An optical encoder on the rear of a servo motor needs a part that carries its light emitter and circuit board and keeps dust off its disc, at about 90 °C. Heights are from the bracket's seat, angles about the shaft axis. The bracket offers a pilot 41 mm across and 2 mm high, M3 threads at radius 26.5 mm (90 and 270 degrees), and two 3 mm dowels at radius 24.5 mm (30 and 210 degrees) that pass through to locate the board. A hub 18 mm across is already on the shaft; the 36 mm disc, added later, turns between 6.9 and 7.9 mm. The board's underside lies at 9.5 mm, held by three 2.2 mm tapping screws at radius 24 mm (60, 180 and 300 degrees) that reach 7.9 mm down. The emitter, 4 mm across and 2.6 mm high, shines upward at radius 15 mm, 0 degrees, with two 0.5 mm wires leading outward. 60,000 a year.

The board's height sets the optical gap, so I want a plastic that hardly creeps or swells at 90 °C: PPS with 40% glass, injection moulded.

The body is a ring 9.5 mm high with a 2 mm wall at its foot. Its 41.2 mm bore drops over the pilot, and the rim meets the board all round the disc. Three 5 mm posts in the wall take the tapping screws in holes 8.5 mm deep.

A floor from 2.2 to 4 mm clears the pilot. Its 20 mm hole passes the 18 mm hub with 1 mm a side. At radius 15 mm a square boss rises to 6 mm, 0.9 mm under the disc, with a 4.2 mm pocket for the emitter and a 3 mm aperture above it. A channel 2.2 mm wide leads the wires out.

Ears 3 mm thick take the M3 screws. The dowel holes are 3.4 mm: they set the angle only roughly, because the dowels locate the board directly. Outer walls have one degree of draft.

CAD program (build123d, mm):

```python
"""Encoder base. A dust ring round the disc, with a floor that carries the emitter. The dowels pass its ears and clock it."""

import math
from build123d import *

CORE_DRAFT = 1
EDGE = 0.3
MOULDED_PLAY = 0.2
CLEAR = {2.2: 2.4, 3: 3.4, 4: 4.5}  # clearance holes
TAPPING_PILOT = 1.8
ENCODER_PILOT_D, POST_R, POST_D = 41, 26.5, 6.5
DOWEL = (3, 20)
DOWEL_R = 24.5
DOWEL_TURN = 30
BASE_WALL, BASE_H, BASE_EAR_T, BASE_FLOOR, BASE_HOLE = 2, 9.5, 3, (2.2, 4), 20
BOARD_POST_R, BOARD_POST_D, BOARD_PILOT_L = 24, 5, 8.5
TRACK_R, EMITTER_D, EMITTER_H, APERTURE_D = 15, 4, 2.6, 3
EMITTER_BOSS, EMITTER_BOSS_TOP, WIRE_WAY = 7, 6, (2.2, 1)
LOW = (Align.CENTER, Align.CENTER, Align.MIN)


def polar(radius, degrees):
    return radius * math.cos(math.radians(degrees)), radius * math.sin(math.radians(degrees))


BASE_SCREWS = [Pos(*polar(POST_R, turn)) for turn in (90, 270)]
BOARD_SCREWS = [Pos(*polar(BOARD_POST_R, turn)) for turn in (60, 180, 300)]
DOWELS = [Pos(*polar(DOWEL_R, DOWEL_TURN + turn)) for turn in (0, 180)]


def outline(points, plane=Plane.XY):
    with BuildSketch(plane) as sketch:
        with BuildLine():
            Polyline(*points, close=True)
        make_face()
    return sketch.sketch


def half_section(points):
    """Radii and heights, to be revolved about z."""
    return outline(points, Plane.XZ)


bore = (ENCODER_PILOT_D + MOULDED_PLAY) / 2
under, floor = BASE_FLOOR
with BuildPart() as base:
    with BuildSketch():
        Circle(bore + BASE_WALL)
        with Locations(*BOARD_SCREWS):
            Circle(BOARD_POST_D / 2)
    extrude(amount=BASE_H, taper=CORE_DRAFT)
    with BuildSketch():
        SlotCenterToCenter(2 * POST_R, POST_D + 1, rotation=90)
        SlotCenterToCenter(2 * DOWEL_R, POST_D, rotation=DOWEL_TURN)
    extrude(amount=BASE_EAR_T, taper=CORE_DRAFT)
    edge, hole = EDGE, BASE_HOLE / 2
    revolve(half_section([(0, 0), (bore + edge, 0), (bore, edge), (bore, under), (hole, under), (hole, floor), (bore - edge, floor), (bore, BASE_H), (0, BASE_H)]), Axis.Z, mode=Mode.SUBTRACT)
    with Locations((TRACK_R, 0, floor)):
        Box(EMITTER_BOSS, EMITTER_BOSS, EMITTER_BOSS_TOP - floor, align=LOW)
    with Locations((TRACK_R, 0)):
        Hole(APERTURE_D / 2)
        Cylinder((EMITTER_D + MOULDED_PLAY) / 2, under + EMITTER_H, align=LOW, mode=Mode.SUBTRACT)
        Box(TRACK_R, WIRE_WAY[0], under + WIRE_WAY[1], align=(Align.MIN, Align.CENTER, Align.MIN), mode=Mode.SUBTRACT)
    with Locations(*BASE_SCREWS):
        Hole(CLEAR[3] / 2)
    with Locations(*DOWELS):
        Hole((DOWEL[0] + 2 * MOULDED_PLAY) / 2)
    with Locations(Pos(0, 0, BASE_H - BOARD_PILOT_L)), Locations(*BOARD_SCREWS):
        Cone(TAPPING_PILOT / 2 - 0.06, TAPPING_PILOT / 2, BOARD_PILOT_L, align=LOW, mode=Mode.SUBTRACT)

result = base.part
```
